Inside a robot's hollow roll reducer, motor leads must be kept off an input shaft that spins at up to 2750 rpm, and this part lies between them. From the front face of the reducer's output, which turns with the forearm, a 55 mm bore runs back 17 mm; behind it the spinning shaft and its pulley, also of 55 bore, reach to 128, and a felt ring in the rear cover lies from 146 to 149. A 36 mm tube and four 5 mm leads on a 43 mm circle pass through it, and in front it has to hold a rubber bush in its 64 mm seat, 2 mm ahead of that face. Output is 200 a year.

The leads reach out to 43 + 5 = 48 mm across, and the shaft's bore is 55, so the tube has to live in between. I give it a 50 mm bore and a 53 mm outside: 1 mm of air round the leads, a 1.5 mm wall, and 1 mm of air to the spinning shaft.

Only the output can hold it, since that turns with the leads. A seat of 55.2 mm is pressed into the 55 bore and centres the tube. A flange of 62 × 2 mm stops against the output's face, and its front keeps the rubber bush in its seat. The tube runs back 151 mm, 2 past the felt.

Acetal is smooth on the leads, and a brief touch does the shaft no harm. A lasting one can melt through the 1.5 mm wall to the leads, since the shaft's bore passes at π × 0.055 × 2750 / 60 = 7.9 m/s. Runout and warmth take 0.25 of the 1 mm gap, so 0.75 stays open. The part is turned from tube with seat and body in one set-up, because runout at the seat would eat the 1 mm gap. The bore's edges are eased where leads enter and leave.

The part in CadQuery (millimetres):

```python
"""Roll tube. Keeps the wrist's leads off the spinning input shaft of axis 4. It is pressed into the reducer's output, which centres it, and turns with the forearm. Its axis is z, with +z forward, and the front face of the output lies at z = 143."""

import cadquery as cq

LEAD_IN = 0.5

BULKHEAD = (56, 68)
ROLL_PILOT_D = 78
ROLL_BEARING = (ROLL_PILOT_D, 146, 16)  # bore, outer, width
ROLL_REAR = BULKHEAD[1] + ROLL_BEARING[2]
ROLL_BODY_L = 42
ROLL_FLANGE_T = 14
ROLL_SPIGOT = (100, 3)
ROLL_BORE = 55
ROLL_TUBE_D, ROLL_TUBE_BORE, ROLL_TUBE_END, ROLL_TUBE_FLANGE, ROLL_TUBE_PRESS = 53, 50, -8, (62, 2), 0.2  # 1 clear of the input shaft, where runout and warmth take 0.25
FOREARM_REAR = ROLL_REAR + ROLL_BODY_L + ROLL_FLANGE_T
ROOT_BUSH_X = FOREARM_REAR + ROLL_SPIGOT[1] + ROLL_TUBE_FLANGE[1]


(flange, thick), r, bore, seat, step = ROLL_TUBE_FLANGE, ROLL_TUBE_D / 2, ROLL_TUBE_BORE / 2, (ROLL_BORE + ROLL_TUBE_PRESS) / 2, ROLL_REAR + ROLL_BODY_L + 1
tube = (
    cq.Workplane("XZ")
    .polyline([
        (bore + LEAD_IN, ROLL_TUBE_END),
        (r - LEAD_IN, ROLL_TUBE_END),
        (r, ROLL_TUBE_END + 1),
        (r, step),
        (seat, step + 2),
        (seat, ROOT_BUSH_X - thick),
        (flange / 2, ROOT_BUSH_X - thick),
        (flange / 2, ROOT_BUSH_X),
        (bore + 1, ROOT_BUSH_X),
        (bore, ROOT_BUSH_X - 1),
        (bore, ROLL_TUBE_END + 1),
    ])
    .close()
    .revolve(360, (0, 0, 0), (0, 1, 0))
)

result = tube
```
